Please design the threaded seat that carries the drain valve on a transformer tank. It sits on the outside of the front wall, which is 6 mm steel with a 17 mm drain hole, 38 mm above the tank's underside.

The valve's inlet has an M24 × 1.5 thread that reaches 14 mm from its collar. A flat fibre ring, 29 mm outside and 2 mm thick, seals between that collar and your part. The inlet is tightened with 30 N·m. When it is tight, the valve's body must lie parallel to the tank's long side.

The wall is flat from 12 mm above the underside, and a finned wall sheet begins at 68 mm. Leave room to make the joint to the tank oil-tight all round.

It holds warm mineral oil at up to 35 kPa above the oil's own head, and stands in the weather. We need 600 a year.

The valve needs a thread, a flat sealing face and an oil-tight joint to a 6 mm wall that is too thin for the thread. A round boss welded over the drain hole gives all three. It is turned from S235, which welds to the steel tank.

Its roundness also settles the valve's direction. Where a thread comes tight cannot be foretold, so the boss is tacked on with the valve already tight in it and turned to lie along the tank. Valve and ring then come out before the boss is welded all round, as the heat would spoil the seals. The valve goes back with a ring measured to the same thickness: on a 1.5 mm pitch, 0.1 mm more or less would turn it by 24 degrees.

The boss is 14 mm long. Behind the 2 mm ring the inlet enters by 12 mm, so its tip stays 2 mm off the wall and the collar closes on the ring first.

The outside diameter is 34 mm. That leaves 5 mm of wall round the thread, and a face wider than the 29 mm ring. It also leaves 9 mm to the wall's lower bend and 13 mm to the finned sheet for the weld. The outer end has 0.5 mm chamfers, and the paint is masked.

The part in build123d (millimetres):

```python
"""Drain boss. M24 x 1.5, faced for a DIN 7603 ring. It is tacked on with its valve screwed tight in it, so that the valve lies along the tank.
The end at z = 0 is welded to the tank's wall, over the drain hole's centre; z points outward from the wall."""

from build123d import *

DRAIN_BOSS_D = 34
DRAIN_BOSS_L = 14
DRAIN_THREAD = 24
EDGE = 0.5
ON_BASE = (Align.CENTER, Align.CENTER, Align.MIN)


def barrel(d, z0, z1, mode=Mode.ADD):
    """A round length on the z axis of the piece in hand."""
    with Locations((0, 0, min(z0, z1))):
        Cylinder(d / 2, abs(z1 - z0), align=ON_BASE, mode=mode)


def bore(d, z0, z1):
    barrel(d, z0, z1, Mode.SUBTRACT)


def rims(*places):
    """The round edges (d, z) about the z axis of the piece in hand."""
    return [edge for edge in edges().filter_by(GeomType.CIRCLE) for d, z in places
            if abs(edge.radius - d / 2) + (edge.arc_center - Vector(0, 0, z)).length < 0.01]


d = DRAIN_BOSS_D
thread_d = DRAIN_THREAD
height = DRAIN_BOSS_L

with BuildPart() as boss:
    barrel(d, 0, height)
    bore(thread_d, 0, height)
    chamfer(rims((d, height), (thread_d, height)), EDGE)

result = boss.part
```
